This plate closes the underside of a robot station's chassis and carries its casters. Datum is the robot's axis, x along the chassis.

The chassis is a frame of 40 mm wide steel tubes, outside x = -108 to 532 and y = ±210, with two cross tubes centred on x = 0 and 70. All are already welded to a closed deck above, so once your plate is on, nobody can reach inside. The chassis is powder coated afterwards.

Four caster brackets with levelling feet sit underneath. Their M6 screws are at x = -95, -41, 465 and 519, y = ±116 and ±168, and reach 9 mm past the bracket. Each foot stands at y = ±190 and may pull down with 2.8 kN or push up with 5.3 kN. Fitters handle the plate by its edges. Dry hall, 120 a year.

The plate has to spread foot loads into the frame and be joined to tubes that can't be reached from inside. I cut it by laser from 10 mm S235, 640 x 420, flush with the frame.

The 2.8 kN pull acts 22 mm outside the nearer pair of screws, so that pair takes 2.8 × 74 / 52 = 4.0 kN, or 2.0 kN a screw. With 10 mm of plate the screws get 9 mm of thread and need no nuts, which nobody could hold. The sixteen holes are tapped before the plate is welded on, as the end tubes then cover eight of them.

The rim is welded from outside. The cross tubes are plug welded through six slots of 18 x 50, three over each tube. A plug weld needs a slot at least 8 mm wider than the plate is thick, here 18 mm, or it may not fuse to the tube at the bottom; a slot of 12 mm would be 6 mm too narrow. The 40 mm tubes have corners rounded by 6 mm, so 28 mm of flat backs the slots, with 5 mm to spare on each side. Between the tubes lie three closed chambers, so each gets a 12 mm vent, at x = -43, 35 and 212. The cut edges are broken by 0.3 mm for hands and paint.

The part in CadQuery (millimetres):

```python
"""Floor plate."""

import cadquery as cq

EDGE_BREAK = 0.3  # cut edges that a hand can meet are dressed before they are bent, welded or coated
PLATE = 10
BASE_X = (-108, 532)
BASE_WIDTH = 420
BASE_LENGTH, BASE_MIDDLE = BASE_X[1] - BASE_X[0], sum(BASE_X) / 2
CASTER_INSET = (40, 52)
CASTER_SCREWS = ((-27, 27), (-10, 42))
PEDESTAL = (140, 6)
CROSS_TUBE_X, PLUG_WELD, PLUG_WELD_Y = (PEDESTAL[0] / 2, 0), (PLATE + 8, 50), (-120, 0, 120)  # under the pedestal's front wall and under its gussets; a narrower slot may not fuse at the bottom


def grid_of(xs, ys):
    return [(x, y) for x in xs for y in ys]


CASTER_PLACES = [(x, side) for side in (-1, 1) for x in (BASE_X[0] + CASTER_INSET[0], BASE_X[1] - CASTER_INSET[0])]
CASTER_HOLES = [(x + dx, side * (BASE_WIDTH / 2 - CASTER_INSET[1] - dy)) for x, side in CASTER_PLACES for dx, dy in grid_of(*CASTER_SCREWS)]
FLOOR_VENTS = grid_of((BASE_X[0] + 65, sum(CROSS_TUBE_X) / 2, BASE_MIDDLE), (0,))

plate = (
    cq.Workplane("XY", origin=(BASE_MIDDLE, 0, 0))
    .box(BASE_LENGTH, BASE_WIDTH, PLATE, centered=(True, True, False))
    .edges("|Z")
    .fillet(2 * EDGE_BREAK)
    .faces(">Z")
    .workplane(origin=(0, 0, PLATE))
    .pushPoints(FLOOR_VENTS)
    .hole(12)
    # the cross tubes are plug welded through these slots
    .faces(">Z")
    .workplane(origin=(0, 0, PLATE))
    .pushPoints(grid_of(CROSS_TUBE_X, PLUG_WELD_Y))
    .slot2D(PLUG_WELD[1], PLUG_WELD[0], 90)
    .cutThruAll()
    .faces("<Z or >Z")
    .edges()
    .chamfer(EDGE_BREAK)
    .faces(">Z")
    .workplane(origin=(0, 0, PLATE))
    .pushPoints(CASTER_HOLES)
    .hole(6)
)

result = plate
```
